In front of a turning dial, at which an operator works by hand, a gap between the sloping counter and a raised table plate must be shut so that fingers can't get under the dial. Measured from the dial's axis, the plate's front edge is an arc of 782 mm radius, 597 mm ahead at its middle and 1,082 mm across its ends, with its underside 854 mm above the floor. The counter is cut to the same arc; its surface is 766 mm high at the middle and rises to about 802 at the ends. Forearms rest on the plate, the dial's tips sweep a radius of 561 mm, and 40 are made a year.

A curved gap with upright sides can be shut by one bent strip. It is laser-cut from 1.5 mm DC01 and rolled to an outside radius of 782 mm, flush with the table plate's edge. It is then welded to plate and counter and coated with them.

The strip is 94 mm high, from 760 to 854 mm. Its lower edge is straight, although the counter slopes. At the middle it passes just below the counter's sheet, and at the ends about 40 mm below. A strip cut to the slope would save a little steel but make the blank harder to roll evenly; a plain rectangle, about 1,194 mm long, rolls true.

Forearms press down on its edge. The curve keeps the thin strip upright, so it needs no ribs or flanges. At the middle its inner face stands about 35 mm outside the dial's sweep.

CAD program (FreeCAD, mm):

```python
"""Guard. The origin is on the outer face, at the middle of the lower edge: 597 ahead of the dial's axis and 760 above the floor. y points toward that axis, z up."""

import math
import FreeCAD as App
import Part
from FreeCAD import Vector

SHEET = 1.5
GUARD_R = 782
GUARD_HALF = 542
GUARD_LOW = 760
GUARD_TOP = 854


def make_guard():
    half = math.asin((GUARD_HALF - 1) / GUARD_R)

    def point(r, angle):
        return Vector(r * math.sin(angle), GUARD_R - r * math.cos(angle), 0)

    inner_r = GUARD_R - SHEET
    outer = [point(GUARD_R, a) for a in (-half, 0, half)]
    inner = [point(inner_r, a) for a in (half, 0, -half)]
    wire = Part.Wire([
        Part.Arc(*outer).toShape(),
        Part.LineSegment(outer[-1], inner[0]).toShape(),
        Part.Arc(*inner).toShape(),
        Part.LineSegment(inner[-1], outer[0]).toShape(),
    ])
    return Part.Face(wire).extrude(Vector(0, 0, GUARD_TOP - GUARD_LOW))


result = make_guard()
Part.show(result)
```
